A delivery robot's battery bay needs a wall on its left that keeps wheel dirt out and stiffens the frame's side wall. Measure x forward from the drive wheels, y left from the centre line and z up from the ground. The side wall's inner face is at y = 112, the bulkheads face each other at x = -135 and 135, and the floor's edge is at y = 89, from z = 52 to 55, with a gap from x = -12 to 108; all are steel and get welded to this part. The battery reaches y = 85, its tray closes the bay at z = 52 and must come away freely, and a shelf lies at z = 176. A spring pushes up on the side wall with as much as 205 N, 13 mm outside it, just above z = 172. We need 300 a year.

The part has to close the bay and prop the side wall, so I make it an L: an upright beside the battery and a lid that reaches the side wall. With that wall it forms a box 23 mm wide inside. The lid's top is at z = 172, right under the spring's load of 205 × 13 = 2.7 N·m, and 4 mm below the shelf.

It is 2 mm mild steel, laser-cut and folded once, which welds readily to its steel neighbours. The upright spans y = 87 to 89, so its outer face meets the floor's edge for the weld and its inner face clears the battery by 2 mm. Its lower edge ends at z = 52.6, which leaves 0.6 mm over the battery tray. The length is 270 mm, bulkhead to bulkhead. There are no holes, but where the floor has its gap, from x = -12 to 108, the 0.6 mm over a bare tray is an open slit 120 mm long, which stops grit, yet lets fine dust and splashes into the bay. So I ask the tray's designer for a strip of soft closed-cell foam on the tray, 1 mm thick and 270 mm long, along y = 85 to 89 under the whole lower edge. The upright presses it to 0.6 mm, which closes the slit; stuck to the tray only, it still lets the tray come away freely.

CAD program (build123d, mm):

```python
"""Left inner wall."""

from functools import cache
from build123d import *

GAP = 0.6  # over the battery tray, whose 1 mm foam strip fills it
FLOOR_Z = 52
WALL_Y = 112
WALL_T = 2
INNER_Y, INNER_TOP = 87, 172  # the inner walls flank the battery; each closes a box with a side wall
BULKHEAD_X = 135


def bent(points, t, radii):
    """Section of a bent sheet: one face follows the points and the metal lies to their left; radii are the inside ones."""
    face_line = [Vector(*p) for p in points]
    ways = [(b - a).normalized() for a, b in zip(face_line, face_line[1:])]
    lefts = [Vector(-w.Y, w.X) for w in ways]
    back_line = [p + (m + n) * (t / (1 + m.dot(n))) for p, m, n in zip(face_line, lefts[:1] + lefts, lefts + lefts[-1:])]
    section = Face(Wire.make_polygon(face_line + back_line[::-1]))
    for outer, inner, a, b, r in zip(face_line[1:], back_line[1:], ways, ways[1:], radii):
        if a.cross(b).Z < 0:
            outer, inner = inner, outer
        for spot, radius in ((inner, r), (outer, r + t)):
            section = section.fillet_2d(radius, [section.vertices().sort_by_distance(spot)[0]])
    return section


@cache
def make_left_inner_wall():
    """With the side wall it makes a box that backs the spring's bracket, and keeps the wheel's dirt from the electrics."""
    with BuildPart() as wall:
        extrude(Plane.YZ * bent([(WALL_Y, INNER_TOP), (INNER_Y, INNER_TOP), (INNER_Y, FLOOR_Z + GAP)], WALL_T, [WALL_T]), amount=BULKHEAD_X, both=True)
    return wall.part


result = make_left_inner_wall()
```
